This part is the vacuum envelope of a Pirani gauge head, with a hot wire along its axis. Distances are from the closed end's outer face.

- Two flat plates, 31.7 mm across and 1.5 mm thick, close the ends permanently; their outer faces lie at 0 and 92.5 mm. No gas may be trapped beside them.
- A side port with a 10 mm passage sits at 41 mm. Its neck will be shaped to suit.
- A split plastic housing slides over the last 16 mm and must stop at 76.5 mm. Its bore is 34 mm at the mouth and narrows by 0.6 degrees a side. A screw pinches it near the mouth; its slit ends beyond the tube. A bead 0.25 mm high stands inside, 2 to 5 mm from the mouth.
- Gas volume under 80 cm3; full vacuum to 2 bar absolute; clean, non-corrosive gas.
- 2,000 a year.

Stainless 304 welds well and stays clean in vacuum, and everything but the port is round, so I turn it from tube and mill the 10 mm hole.

A 31 mm bore gives 67.6 cm3 between the plates. Outside it is 35 mm. Pressure needs almost none of the 2 mm wall, but the housing's neck does: under the bead's groove 1.1 mm is left, and a 33 mm bore would leave 0.1.

Each end has a 31.8 mm seat that runs into an open cone. The plate lands on the cone by its edge, flush with the tube, so a weld right through leaves no pocket.

The neck starts at 34 mm behind a 0.5 mm shoulder that stops the housing. I taper it by 1.1 degrees a side, steeper than the plastic bore. The housing then grips near its screw and has 0.28 mm more room on diameter at the tube's end, where a tight fit would spread the slit. The closed end has a shallow bevel.

The model, in OpenSCAD:

```openscad
// Body tube.

$fn = 96;

TUBE_D = 35;
TUBE_SHOWN = 76.5;
BEVEL_L = 1.8;
BEVEL_DEEP = 0.6;
TUBE_BORE = 31;
TUBE_HELD = 16;
TUBE_L = TUBE_SHOWN + TUBE_HELD;
PORT_AT = 41;
// each end plate lands by its edge on an open cone, so its weld leaves no crevice
SEAT_D = 31.8;
DISC_T = 1.5;
WELD_PLAY = 0.1;
DISC_D = SEAT_D - WELD_PLAY;
// turned steeper than the plastic housing's bore, which grips near its screw and isn't spread at the slit's end
CLAMP_D = 34;
CLAMP_TAPER = 1.1;
CATCH_FROM = 2;
CATCH_TO = 5;
CATCH_DEEP = 0.25;
CATCH_LEAD = 0.7;
CATCH_PLAY = 0.1;
EDGE = 0.3;
KF_BORE = 10;
DRAFT = 0.6;
SLOPE = tan(DRAFT);
CLAMP_SLOPE = tan(CLAMP_TAPER);
CLAMP_R = CLAMP_D / 2;
CATCH_R = CLAMP_R - CATCH_TO * SLOPE;
END_R = CLAMP_R - TUBE_HELD * SLOPE;

// Profiles are lists of [radius, height].
CATCH = [
    [CATCH_R - CATCH_DEEP, CATCH_FROM + CATCH_LEAD],
    [CATCH_R - CATCH_DEEP, CATCH_TO - CATCH_DEEP]
];
CLAMP_CONE = [
    for (z = [0, CATCH_FROM - EDGE, CATCH_TO + CATCH_PLAY, TUBE_HELD - CATCH_LEAD])
        [CLAMP_R - z * CLAMP_SLOPE, z]
];
TUBE_NECK = [
    [TUBE_D / 2, 0],
    CLAMP_CONE[0],
    CLAMP_CONE[1],
    for (p = CATCH) [p[0] - CATCH_PLAY, p[1]],
    CLAMP_CONE[2],
    CLAMP_CONE[3],
    [END_R - EDGE, TUBE_HELD]
];
WELD_SEAT = [
    [SEAT_D / 2, 0],
    [SEAT_D / 2, DISC_T - WELD_PLAY / 2],
    [TUBE_BORE / 2, DISC_T + (DISC_D - TUBE_BORE) / 2]
];

module tube() {
    difference() {
        rotate_extrude()
            polygon([
                [TUBE_D / 2 - BEVEL_DEEP, 0],
                [TUBE_D / 2, BEVEL_L],
                for (p = TUBE_NECK) [p[0], TUBE_SHOWN + p[1]],
                for (p = WELD_SEAT) [p[0], TUBE_L - p[1]],
                for (i = [2:-1:0]) WELD_SEAT[i]
            ]);
        // one mandrel through this hole and the port's neck holds them in line for tacking
        translate([0, 0, PORT_AT])
            rotate([0, 90, 0])
                cylinder(d = KF_BORE, h = TUBE_D);
    }
}

tube();
```
